Design the shaft that turns a hand lever's pull into the stroke of a press ram. Distances along it are from the ram's centre plane, positive away from the lever.

- Rack: module 3, 20 degrees, 31.75 mm wide. Its tooth tips are 12.6 mm from the shaft's axis. One turn must move the ram about 85 mm.
- Iron housing: 38 mm bore from -70 to +22 mm, then 23 mm bore to +58 mm. The shaft enters from the lever's side and runs directly in the iron, oiled.
- Lever: a 20.64 mm rod crossing at -148 mm, free to slide, jammed by an M10 stud along the shaft's axis.
- An 18 mm long collar with an M8 set screw retains the far end, with 0.1 mm of end float.
- Worst load: 320 N m from the lever and 18.9 kN at the teeth.
- 3,000 a year.

At module 3, nine teeth give 9 × 3π = 85 mm a turn. So few teeth would be undercut, so the profile is shifted by 0.7, which also fits the given distance to the rack. The tip circle is 35.8 mm and passes through the 38 mm bore.

Hub, journals and teeth are one piece of pre-hardened 42CrMo4, so no key is needed. A 23.5 mm neck beside the teeth gives the hob room to run out. It sees 16 × 320 N m / (π × 23.5³) = 126 MPa of torsion, with bending on top. The teeth are 39 mm long, covering the rack, and are induction-hardened.

The ground journals are 37.95 and 22.95 mm, for 0.05 mm of play. The 48 mm hub's shoulder bears on the housing and leaves metal round the 21 mm lever hole. Its outer end is tapped M10. A flat on the small end gives the collar's screw a seat and keeps its burr off the bore. The hub is chromed.

The model, in FreeCAD:

```python
"""Pinion shaft, along +Z from the hub's outer end at Z = 0, which is at -169 mm from the ram's centre plane."""

import FreeCAD as App
import Part
from FreeCAD import Vector
from math import acos, cos, degrees, pi, radians, sin, tan

INCH = 25.4
CHAMFER = 1
MODULE, PRESSURE = 3, 20
TEETH, SHIFT, BACKLASH, TIP_D = 9, 0.7, 0.2, 35.8  # nine teeth move the ram 85 mm a turn
PITCH_R = MODULE * TEETH / 2
ROOT_FILLET = 0.3 * MODULE
ROOT_R, BASE_R = PITCH_R + (SHIFT - 1.25) * MODULE, PITCH_R * cos(radians(PRESSURE))
FLANK_R = ROOT_R + MODULE / 3  # where the involute begins
BOSS_Y = -70
BORE_D = 38
FAR_BOSS_Y = 58
FAR_BORE_D = 23
STEP_Y = 22
HUB_D, HUB_Y, HUB_CHAMFER, LEVER_Y, LEVER_HOLE_D = 48, -169, 2, -148, 21
RUN_PLAY, END_FLOAT = 0.05, 0.1
UNDERCUT = 1  # a half-round groove at ground shoulders
FACE_W, STEP_GAP, NECK_D, NECK_L, NECK_FILLET = 39, 1, 23.5, 27, 2.5
RING_L = 18
FLAT_DEPTH = 1.5
FLAT_W = INCH / 2
JOURNAL_D, FAR_JOURNAL_D = BORE_D - RUN_PLAY, FAR_BORE_D - RUN_PLAY
HUB_L, RING_AT = BOSS_Y - HUB_Y - END_FLOAT / 2, FAR_BOSS_Y - HUB_Y + END_FLOAT / 2  # hub and collar bear on the bosses' faces
LEVER_AT, STEP_AT = LEVER_Y - HUB_Y, STEP_Y - HUB_Y - STEP_GAP
TEETH_AT, NECK_AT, SHAFT_L = STEP_AT - FACE_W, STEP_AT - FACE_W - NECK_L, FAR_BOSS_Y - HUB_Y + RING_L + CHAMFER
FLAT_AT, FLAT_R = RING_AT + RING_L / 2, FAR_BORE_D / 2 - FLAT_DEPTH
STUD_D = 10


def tooth_angle(r):
    """Half the angle that a pinion tooth takes up at the radius r, in degrees."""
    involute = lambda a: tan(a) - a
    at_pitch = (pi / 2 + 2 * SHIFT * tan(radians(PRESSURE)) - BACKLASH / MODULE) / TEETH
    return degrees(at_pitch + involute(radians(PRESSURE)) - involute(acos(BASE_R / r)))


def polar(r, angle):
    return Vector(r * cos(angle), r * sin(angle), 0)


def line(*points):
    return Part.makePolygon([Vector(r, 0, z) for r, z in points])


def arc(*points):
    return Part.Arc(*[Vector(r, 0, z) for r, z in points]).toShape()


neck_mid = NECK_FILLET * (1 - cos(pi / 4))  # from the neck and its shoulder to the middle of the fillet
profile = Part.Wire([
    # hub
    line(
        (0, 0),
        (HUB_D / 2 - HUB_CHAMFER, 0),
        (HUB_D / 2, HUB_CHAMFER),
        (HUB_D / 2, HUB_L - CHAMFER),
        (HUB_D / 2 - CHAMFER, HUB_L),
        (JOURNAL_D / 2, HUB_L),
    ),
    # journal
    arc((JOURNAL_D / 2, HUB_L), (JOURNAL_D / 2 - UNDERCUT / 2, HUB_L + UNDERCUT / 2), (JOURNAL_D / 2, HUB_L + UNDERCUT)),
    line(
        (JOURNAL_D / 2, HUB_L + UNDERCUT),
        (JOURNAL_D / 2, NECK_AT - CHAMFER),
        (JOURNAL_D / 2 - CHAMFER, NECK_AT),
        (NECK_D / 2 + NECK_FILLET, NECK_AT),
    ),
    # neck
    arc(
        (NECK_D / 2 + NECK_FILLET, NECK_AT),
        (NECK_D / 2 + neck_mid, NECK_AT + neck_mid),
        (NECK_D / 2, NECK_AT + NECK_FILLET),
    ),
    line((NECK_D / 2, NECK_AT + NECK_FILLET), (NECK_D / 2, TEETH_AT - NECK_FILLET)),
    arc(
        (NECK_D / 2, TEETH_AT - NECK_FILLET),
        (NECK_D / 2 + neck_mid, TEETH_AT - neck_mid),
        (NECK_D / 2 + NECK_FILLET, TEETH_AT),
    ),
    # teeth
    line(
        (NECK_D / 2 + NECK_FILLET, TEETH_AT),
        (TIP_D / 2 - CHAMFER, TEETH_AT),
        (TIP_D / 2, TEETH_AT + CHAMFER),
        (TIP_D / 2, STEP_AT - CHAMFER),
        (TIP_D / 2 - CHAMFER, STEP_AT),
        (FAR_JOURNAL_D / 2, STEP_AT),
    ),
    # far journal
    arc(
        (FAR_JOURNAL_D / 2, STEP_AT),
        (FAR_JOURNAL_D / 2 - UNDERCUT / 2, STEP_AT + UNDERCUT / 2),
        (FAR_JOURNAL_D / 2, STEP_AT + UNDERCUT),
    ),
    line(
        (FAR_JOURNAL_D / 2, STEP_AT + UNDERCUT),
        (FAR_JOURNAL_D / 2, SHAFT_L - CHAMFER),
        (FAR_JOURNAL_D / 2 - CHAMFER, SHAFT_L),
        (0, SHAFT_L),
        (0, 0),
    ),
])
shaft = Part.Face(profile).revolve(Vector(0, 0, 0), Vector(0, 0, 1), 360)

# the gap between two teeth, with its root corners rounded
radii = [FLANK_R + (TIP_D / 2 + 0.2 - FLANK_R) * (k / 6) ** 2 for k in range(7)]
flank = [polar(r, radians(180 / TEETH - tooth_angle(r))) for r in radii]
root_angle = radians(180 / TEETH - tooth_angle(FLANK_R))
half_corner = pi / 4 + root_angle / 4
fillet_l = ROOT_FILLET / tan(half_corner)  # from the corner to the fillet's ends
corner = polar(ROOT_R, root_angle)
fillet_start = polar(ROOT_R + fillet_l, root_angle)
fillet_mid = corner + polar(ROOT_FILLET / sin(half_corner) - ROOT_FILLET, root_angle - half_corner)
fillet_end = corner + Vector(fillet_l * sin(root_angle / 2), -fillet_l * cos(root_angle / 2), 0)
involute_curve = Part.BSplineCurve()
involute_curve.interpolate(flank[::-1])
half_gap = Part.Wire([
    Part.LineSegment(Vector(BORE_D, 0, 0), flank[-1]).toShape(),
    involute_curve.toShape(),
    Part.LineSegment(flank[0], fillet_start).toShape(),
    Part.Arc(fillet_start, fillet_mid, fillet_end).toShape(),
    Part.LineSegment(fillet_end, Vector(ROOT_R, 0, 0)).toShape(),
])
other_half = half_gap.mirror(Vector(0, 0, 0), Vector(0, 1, 0))
gap_outline = Part.Wire(Part.sortEdges(half_gap.Edges + other_half.Edges)[0])
gap = Part.Face(gap_outline).extrude(Vector(0, 0, FACE_W + NECK_FILLET))
gap.translate(Vector(0, 0, TEETH_AT - NECK_FILLET))
for k in range(TEETH):
    shaft = shaft.cut(gap.rotated(Vector(0, 0, 0), Vector(0, 0, 1), 360 / TEETH * k))

lever_hole = Part.makeCylinder(LEVER_HOLE_D / 2, 2 * HUB_D, Vector(-HUB_D, 0, LEVER_AT), Vector(1, 0, 0))
stud_hole = Part.makeCylinder(STUD_D / 2, LEVER_AT)
flat = Part.makeBox(FLAT_W, FAR_BORE_D, FLAT_W, Vector(-FLAT_R - FLAT_W, -FAR_BORE_D / 2, FLAT_AT - FLAT_W / 2))

result = shaft.cut(lever_hole).cut(stud_hole).cut(flat).removeSplitter()
Part.show(result)
```
